Wet gloves and wiping cloths touch the screen of our plate washer, and behind it lies a circuit. Design the seal under the screen's frame; 1,000 are needed yearly.

Positions are from the screen's centre. The frame is 147 x 100 mm with 5 mm corners and a window of 118 x 77 mm. Its flat back stops 0.7 mm above two surfaces that lie level with each other: the glass, 123 x 84 mm, and the console, which has an opening of 136.4 x 86.4 mm round the glass. Liquid must get neither past the glass's edge nor under the frame's outer edge. Four 6 mm bosses on the frame's back pass through at x ±65, y ±40.

The glass may not be pressed hard, or the touch panel reacts. The seal should stay on the frame while that is fitted, and should not show from in front.

Two surfaces have to be sealed at one height, so one flat ring covers both and bridges the gap between them. Soft closed-cell foam, such as EPDM, does it with little pressure on the glass; open-cell foam would soak up liquid and pass it on to the circuit. It is 1 mm thick and squeezed to 0.7 mm, by 30%. The shape is cut with a die in one stroke, and the ring is glued to the frame before fitting.

The outside is 146 x 99 mm, 0.5 mm inside the frame's edge, and the window is 118.6 x 77.6 mm, 0.3 mm back from the frame's own, so the foam stays out of sight.

That leaves at least 2.2 mm of foam on the glass and 4.8 mm on the console all round. The holes for the bosses are 6.2 mm, which lets them place the ring as it is laid on.

The model, in build123d:

```python
"""Screen gasket. Seals the bezel on both the glass and the shell."""

from build123d import *

SCREEN_W = 118
SCREEN_H = 77
BEZEL_W = 147
BEZEL_H = 100
BEZEL_BOSS_D = 6
SEAL_T = 1
BEZEL_SCREWS = [(x, y) for x in (-65, 65) for y in (-40, 40)]
SEAL_EDGES, SEAL_HOLE = [(BEZEL_W - 1, BEZEL_H - 1, 4.5), (SCREEN_W + 0.6, SCREEN_H + 0.6, 1)], BEZEL_BOSS_D + 0.2

with BuildPart() as gasket:
    with BuildSketch():
        RectangleRounded(*SEAL_EDGES[0])
        RectangleRounded(*SEAL_EDGES[1], mode=Mode.SUBTRACT)
        with Locations(*BEZEL_SCREWS):
            Circle(SEAL_HOLE / 2, mode=Mode.SUBTRACT)
    extrude(amount=SEAL_T)

result = gasket.part
```
